Owners haul their pool robot in by its cable. The pull must end in the robot's deck, before it reaches any plug.

- Cable: round, 11 mm, soft jacket, running straight up through the deck.
- Socket in the deck: a cone on the cable's axis, 18.5 mm across at the deck's underside (z = 0), narrowing to 15.5 mm at z = 18.
- Pilot holes for 3.5 mm tapping screws open at z = 0, 14.5 mm to either side of the axis.
- Haul: 150 N upward.
- The cable is already threaded through when the clamp goes on, from below.
- Always wet. Two identical pieces per robot, 40,000 a year.

Two half-round jaws close round the threaded cable and slide up into the cone. The screws draw them up, the cone presses them together, and a haul pushes them the same way, never out.

Four ribs stand 0.7 mm into a bore of 11.2 mm, so they bite 0.6 mm into the jacket. Their rings bear on about 4 x 20 mm², which makes 150 N about 2 MPa. How well the jacket holds is for a pull test.

Each jaw stops 0.3 mm short of the middle, so the halves grip the cable before they meet. An ear 3 mm thick lies under the deck; its screw slot is open outward, so the jaw can move in as it tightens.

When the jaws fill the cone, the ears are still 1.5 mm below the deck. Ears that lay against it would stop the jaws right there, and neither screws nor haul could tighten them further or make up for a thin cable. The cone narrows by 3 mm over 18 mm, so 1.5 mm of rise closes the bore by another 0.25 mm.

The slot reaches in to 12 mm from the cable's axis. The jaws start 0.6 mm further out, where the ribs first touch the jacket; a slot with only a clearance hole's room round the screw would end at 12.6 mm, leave 0.15 mm and be 0.45 mm short.

Glass-filled PBT is stiff and takes up little water, so the fit in the cone lasts. One mould serves both halves.

The part in CadQuery (millimetres):

```python
"""Cable clamp. One of two ribbed jaws that bite the cable's jacket; a haul on the cable pushes them up into their cone. z = 0 under the deck."""

from math import radians, tan
import cadquery as cq

WALL = 3
FINE = 0.6
FAR = 300  # reach of a cut that goes right through
CLEAR = {2.9: 3.2, 3.5: 3.8, 4.2: 4.5, 3: 3.4}
CLAMP_D, CLAMP_L, CLAMP_EAR, CLAMP_BITE = (18.5, 15.5), 18, 14.5, 0.7  # the cable's anchorage
EAR_GAP, JAW_START = 1.5, 0.6  # from ears to deck when the jaws fill the cone; how much further out the jaws first touch the cable
CABLE_D = 11


def slope(angle):
    return tan(radians(angle))


def pad(at, w, l, height, draft=FINE, plane="XY"):
    """A rectangle, w by l where it starts, narrowing by the draft over its height (which may be negative)."""
    less = abs(height) * slope(draft)
    return (
        cq.Workplane(plane)
        .workplane(offset=at[2])
        .center(at[0], at[1])
        .rect(w, l)
        .workplane(offset=height)
        .rect(w - 2 * less, l - 2 * less)
        .loft(ruled=True)
    )


bore, (wide, narrow) = CABLE_D / 2 + 0.1, (d / 2 for d in CLAMP_D)
ribs = [spot for z in range(14, 0, -4) for spot in ((bore, z + 1), (bore - CLAMP_BITE, z + 0.3), (bore - CLAMP_BITE, z - 0.3), (bore, z - 1))]

jaw = (
    cq.Workplane("XZ")
    .polyline([(bore, -EAR_GAP - WALL - 0.3), (wide, -EAR_GAP - WALL), (wide, 0), (narrow + 0.05, CLAMP_L - 0.6), (bore, CLAMP_L - 0.3), *ribs])
    .close()
    .revolve(360, (0, 0), (0, 1))
)
jaw = jaw.cut(cq.Workplane("XY").box(FAR, 2 * FAR, 2 * FAR, centered=(False, True, True)).translate((0.3 - FAR, 0, 0)))
jaw = jaw.union(pad((0, -EAR_GAP - WALL / 2, bore + 1), 11, WALL, CLAMP_EAR + 4 - bore, plane="YZ"))  # ear
jaw = jaw.cut(pad((0, -EAR_GAP - WALL / 2, CLAMP_EAR - CLEAR[3.5] / 2 - JAW_START), CLEAR[3.5], 2 * WALL, 10, -FINE, "YZ"))

result = jaw
```
